This part joins a horizontal plate to the upright wall beneath its edge, inside the corner of a small box. Measure from the line where the plate's underside meets the wall's inner face. An M4 screw comes down through the plate 11 mm from the wall, and another comes through the wall 11 mm below the plate, 8 mm further left along the corner, seen from inside the box. They reach 5.2 and 7.2 mm past those faces and are tightened to 0.4 N m. If the box is lifted by its plate, one corner may carry the full 21 N. A bending nylon filament works nearby, so nothing may reach more than 22 mm from either face. The yearly need is 15.

Two flat faces at a right angle, each with one thread, make this a piece of angle. I saw it from 20 x 20 x 4 mm aluminium section, 32 mm long, and drill and tap it in a jig; at 15 a year nothing more is justified.

The 20 mm legs stay inside the 22 mm limit, where the next common size, 25 mm, would not. They leave 7 mm of metal beyond the edge of each M4 hole.

The 4 mm wall takes the thread directly, with 4/0.7 = 5.7 turns, so there is no loose nut to hold inside the corner. At 0.4 N m a screw clamps with about 0.4/(0.2 x 0.004) = 500 N, far above the 21 N of lifting. The holes sit 4 mm either side of the middle, which gives the 8 mm offset between the two screws.

The part in build123d (millimetres):

```python
"""Top bracket, drawn upside down: the plate's underside is z = 0, the wall's inner face y = 0, and x runs along the corner from the bracket's middle."""

from build123d import *

LEG, SHORT_LEG, BRACKET_T, BRACKET_HOLE = 25, 20, 4, 11
BRACKET_L = 32
STAGGER = 4
TO_FRONT = Rot(90, 0, 0)


def angle_section(wall, high=LEG, wide=LEG):
    with BuildSketch() as section:
        Polygon((0, 0), (wide, 0), (wide, wall), (wall, wall), (wall, high), (0, high), align=None)
    return section.sketch


length = BRACKET_L
stagger = STAGGER
leg = SHORT_LEG

with BuildPart() as angle:
    with BuildSketch(Plane.YZ):
        add(angle_section(BRACKET_T, leg, leg))
    extrude(amount=length / 2, both=True)
    with Locations((stagger, BRACKET_HOLE, 0), Pos(-stagger, 0, BRACKET_HOLE) * TO_FRONT):
        Hole(4 / 2, BRACKET_T)

result = angle.part
```
